Granules slide down a plastic tube and must drop through a plate onto a spinning disc. Design the duct between the tube and the plate.

Origin: the middle of the 31 mm hole in the plate's top; z square to the plate, x toward the tube. The tube is 34 mm outside and 30 inside. Its axis meets the z axis 70 mm above the plate and rises away at 41° to it; the tube's end lies 24 mm from that crossing. The tube must slip in and out by hand when the plate is off the machine.

The plate has M4 threads at y ±27. A motor 44 mm across stands on it with its axis at x −27, y −41. Up to 2.5 litres a minute pass, damp and dusty at times, and nothing may catch. Loads are only the tube's weight and vibration. 20 a year.

A bent duct with a socket at one end would need a mould with a curved core; for 20 a year it is printed in PA12, which fertiliser doesn't attack.

The bore is 30 mm all the way, the same as the tube's and just under the plate's hole, so the granules meet no ledge facing them. The bend has a radius of 24 mm on its middle line, which still leaves 9 mm on the inside of the bore.

The tube pushes 16 mm into a socket of 34.3 mm and stops on a shoulder flush with its own wall. The duct is 40 mm outside, so 5 mm thick, and nearly 3 round the socket.

The foot is 4 mm thick, with two narrow ears for the screws. The ear beside the motor clears it by about 3 mm.

CAD program (build123d, mm):

```python
"""Head inlet."""

import math
from build123d import *

Z = Vector(0, 0, 1)
BOTH = (1, -1)
THICK = 5
CLEAR = {3: 3.4, 4: 4.5, 5: 5.5}
CELL = 20
POST_Y = 130
THROAT_Y = -25
TUBE_D, TUBE_BORE, DUCT_D, ELBOW_R, SOCKET = 34, 30, 40, 24, 16
SPOUT_KNEE = Vector(0, THROAT_Y, 592)
HEAD_TILT, HEAD_LEAN, HEAD_Z = 21, 10, 439
HEAD_BEND = 101
HEAD_RADIUS = 7.5
BEND_OUTSIDE = HEAD_RADIUS + THICK
HEAD_Y = -POST_Y - CELL / 2 - BEND_OUTSIDE * (1 + math.sin(math.radians(HEAD_TILT))) - HEAD_BEND * math.cos(math.radians(HEAD_TILT))
HEAD = Pos(0, HEAD_Y, HEAD_Z) * Rot(0, -HEAD_LEAN, 0) * Rot(-HEAD_TILT, 0, 0)
DROP, INLET_HIGH, INLET_FLANGE, INLET_EARS = (-26, 42), 70, 4, 27


def drilled(d, points, start, end):
    """Plain holes along z, to be subtracted."""
    return [Solid.make_cylinder(d / 2, abs(end - start), Plane((*p, min(start, end)))) for p in points]


def rod(d, a, b):
    a, b = Vector(a), Vector(b)
    return Solid.make_cylinder(d / 2, (b - a).length, Plane(a, z_dir=b - a))


INLET_FOOT = (HEAD * Pos(*DROP, THICK)).position
HEAD_UP = Plane(HEAD).z_dir
INLET_KNEE = INLET_FOOT + HEAD_UP * INLET_HIGH
TUBE_WAY = (SPOUT_KNEE - INLET_KNEE).normalized()  # uphill
TUBE_LONG = round((SPOUT_KNEE - INLET_KNEE).length) - 2 * ELBOW_R
TUBE_SEAT = ((SPOUT_KNEE - INLET_KNEE).length - TUBE_LONG) / 2  # from each knee to the tube's end
INLET = Plane(INLET_FOOT, x_dir=TUBE_WAY - HEAD_UP * TUBE_WAY.dot(HEAD_UP), z_dir=HEAD_UP)


def elbow(d, start, knee, way):
    """A duct from start round the knee to the mouth of the tube's socket."""
    with BuildPart() as duct:
        with BuildLine() as path:
            FilletPolyline(start, knee, knee + way * (TUBE_SEAT + SOCKET), radius=ELBOW_R)
        with BuildSketch(Plane(start, z_dir=knee - start)):
            Circle(d / 2)
        sweep(path=path.line)
    return duct.part


def socket(knee, way):
    return rod(TUBE_D + 0.3, knee + way * TUBE_SEAT, knee + way * (TUBE_SEAT + SOCKET + 1))


knee, way = Z * INLET_HIGH, INLET.to_local_coords(INLET_FOOT + TUBE_WAY)
with BuildPart() as part:
    with BuildSketch():
        Circle(DUCT_D / 2 + 1)
        SlotCenterToCenter(2 * INLET_EARS, 11, rotation=90)
    extrude(amount=INLET_FLANGE)
    add(elbow(DUCT_D, Z, knee, way))
    add([elbow(TUBE_BORE, -Z, knee, way), socket(knee, way)], mode=Mode.SUBTRACT)
    add(drilled(CLEAR[4], [(0, s * INLET_EARS) for s in BOTH], 0, INLET_FLANGE), mode=Mode.SUBTRACT)

result = part.part
```
